A toy drummer's arm is lifted by a turning boss and falls back by its own weight. Datum: the shoulder's axis on the arm's inner face.

- Turns freely on a 4.5 mm pin with a 7 mm collar behind. The pin's barbs catch behind 4.5 mm of material and spread to 5.3 mm.
- Holds the hand's rod 23.2 mm ahead: a 4.5 mm round peg from the inner side, whose hook catches 3.2 mm deep.
- Has a 5.4 mm through hole with three grip ribs, 6.8 mm ahead of the shoulder, for the kit's other models.
- At rest the hand lies on the drum, with the arm 22 degrees below level.
- The boss, 8.5 mm across, circles at 7 mm radius about a point 18.5 mm behind and 0.7 mm below the shoulder. Its front side moves down. It covers the arm's full thickness.
- Each turn must lift the hand by at least 45 degrees.
- A leg passes 8.4 mm outside the datum face.
- Weight moment: 0.33 N mm at most.
- 100,000 a year.

The boss comes down in front of its own centre, so the arm needs a tail behind the shoulder for it to land on. The tail's round end, 3.7 mm in radius, sits 10 mm back at 203 degrees from the arm. With the arm at rest that is almost level. The boss first touches it from above on a lever of 7.4 mm, so without friction 0.33/7.4 = 0.045 N starts the lift. Friction works against it, between boss and tail on a lever of 10.4 mm and at the shoulder's pin on the pin's radius of 2.25 mm: at a coefficient of 0.3 the boss must press with about 0.33/(7.4 - 0.3 x (10.4 + 2.25)) = 0.092 N, which is still very little. The hand rises 55 degrees before the boss slips off.

With loads this small, the arm is a light ABS moulding, 5.3 mm thick and 8.4 mm wide. That stays well inside the passing leg. It is cored from the inner face, with 1.5 mm left outside.

The shoulder hole is 4.7 mm, which gives the pin 0.2 mm of play. A recess 0.8 mm deep in the outer face leaves the 4.5 mm that the barbs need. At the hand, a recess from outside meets the 4.55 mm hole at 3.2 mm and forms the ledge for the rod's hook.

The model, in OpenSCAD:

```openscad
// Right arm.
// The origin is the shoulder's axis on the inner face; the hand lies on +x.

$fn = 96;
eps = 0.01;

DRAFT = 1;
RIB_DRAFT = 0.8;
WALL = 1.5;
PEG = 4.5;
FIT = 0.05;
SOCKET = PEG + FIT;
CATCH = 1.3;
TONGUE_GAP = 0.8;
GRIP_RIB = 0.8;
CRUSH = 0.04;
RUN = 0.2;  // clearance of a turning pin
LEAD_IN = 0.3;
LINK = 5.3;
LINK_RADIUS = 4.2;
RECESS = 5.8;
RECESS_DEPTH = 0.8;
ARM_LENGTH = 23.2;
ARM_EDGE = 0.3;
TAIL_LENGTH = 10;
TAIL_ANGLE = 203;
TAIL_RADIUS = 3.7;
TAIL_BEVEL = [7.2, 3.6];
TAIL_CORE_AT = 6.2;
TAIL_CORE = [4.4, 2.8];
ARM_HOLE_AT = 6.8;
ARM_HOLE = 5.4;
ARM_HOLE_RIBS = 60;
ARM_POCKET_AT = 15;
ARM_POCKET = 8.2;
ROD_BORE = LINK - CATCH - TONGUE_GAP;

// The point at that length and angle from the origin.
function polar(length, angle) = length * [cos(angle), sin(angle)];

// What a drafted wall loses over its height.
function lean(height, angle = DRAFT) = height * tan(angle);

// The cutter for a round hole up from z = 0, with a lead-in at its mouth.
module socket(diameter, depth, lead_in = LEAD_IN) {
    translate([0, 0, -eps]) {
        cylinder(h = depth + eps, d = diameter);
        cylinder(h = lead_in + eps, r1 = diameter / 2 + lead_in + eps, r2 = diameter / 2);
    }
}

// A drafted post that stands on z = 0 and has that diameter at its tip.
module post(diameter, height) {
    translate([0, 0, -eps])
        cylinder(h = height + eps, r1 = diameter / 2 + lean(height + eps, RIB_DRAFT), r2 = diameter / 2);
}

// The outline of three ribs, for the bore of a piece that is pushed on a peg of that size.
module grip_ribs(across) {
    for (angle = [90, 210, 330])
        translate(polar((across + GRIP_RIB) / 2 - CRUSH, angle))
            circle(d = GRIP_RIB);
}

// The cutter for a drafted pocket up from z = 0.
module pocket(length, width, depth) {
    r = WALL / 2;
    hull()
        for (x = [-1, 1], y = [-1, 1])
            translate([x * (length / 2 - r), y * (width / 2 - r), 0])
                multmatrix([
                    [1, 0, -x * lean(1), 0],
                    [0, 1, -y * lean(1), 0],
                    [0, 0, 1, 0],
                    [0, 0, 0, 1]
                ])
                    translate([0, 0, -eps])
                        cylinder(h = depth + eps, r = r);
}

// The cutter for a running hole up from z = 0: a lead-in for the barbs, and a recess for them at the far face.
module pin_hole(depth, recess = RECESS_DEPTH) {
    socket(PEG + RUN, depth);
    translate([0, 0, depth - recess])
        cylinder(h = recess + eps, d = RECESS);
}

// Raises an outline around a circle of radius r, with drafted walls and a chamfer at the top.
module drafted(r) {
    side = LINK - ARM_EDGE * cos(DRAFT);
    r_side = r - lean(side);
    r_top = r - lean(LINK) - ARM_EDGE;
    linear_extrude(height = side, scale = r_side / r)
        children();
    translate([0, 0, side])
        linear_extrude(height = LINK - side, scale = r_top / r_side)
            scale(r_side / r)
                children();
}

// The shoulder, with the corner where the arm's upper edge meets the tail's.
module shoulder() {
    taper = asin((LINK_RADIUS - TAIL_RADIUS) / TAIL_LENGTH);
    over = (TAIL_ANGLE + taper) / 2;
    drafted(LINK_RADIUS)
        hull() {
            circle(r = LINK_RADIUS);
            polygon([[0, 0], [0, LINK_RADIUS], polar(LINK_RADIUS / sin(over), over)]);
        }
}

module body() {
    hull() {
        shoulder();
        translate([ARM_LENGTH, 0, 0])
            drafted(LINK_RADIUS) circle(r = LINK_RADIUS);
    }
    hull() {
        shoulder();
        translate(polar(TAIL_LENGTH, TAIL_ANGLE))
            rotate(TAIL_ANGLE)
                drafted(TAIL_RADIUS) circle(r = TAIL_RADIUS);
    }
}

module tail_bevel() {
    tip = TAIL_LENGTH + TAIL_RADIUS;
    run = TAIL_BEVEL[0];
    drop = TAIL_BEVEL[1];
    rotate([0, 0, TAIL_ANGLE])
        rotate([90, 0, 0])
            linear_extrude(height = 4 * LINK_RADIUS, center = true)
                polygon([
                    [tip - run, LINK],
                    [tip + run, LINK - 2 * drop],
                    [tip + run, LINK + 1],
                    [tip - run, LINK + 1]
                ]);
}

module right_arm() {
    difference() {
        body();
        // Bevel on the tail
        tail_bevel();
        // Pockets in the inner face
        translate([ARM_POCKET_AT, 0, 0])
            pocket(ARM_POCKET, 2 * (LINK_RADIUS - WALL), LINK - WALL);
        translate(polar(TAIL_CORE_AT, TAIL_ANGLE))
            post(TAIL_CORE[0], TAIL_CORE[1]);
        pin_hole(LINK);
        // A ribbed hole for other models
        translate([ARM_HOLE_AT, 0, -eps])
            linear_extrude(height = LINK + 2 * eps)
                difference() {
                    circle(d = ARM_HOLE);
                    rotate(ARM_HOLE_RIBS) grip_ribs(ARM_HOLE - LEAD_IN);
                }
        translate([ARM_LENGTH, 0, 0])
            socket(SOCKET, LINK);
        translate([ARM_LENGTH, 0, ROD_BORE])
            cylinder(h = LINK - ROD_BORE + eps, d = RECESS);
    }
}

right_arm();
```
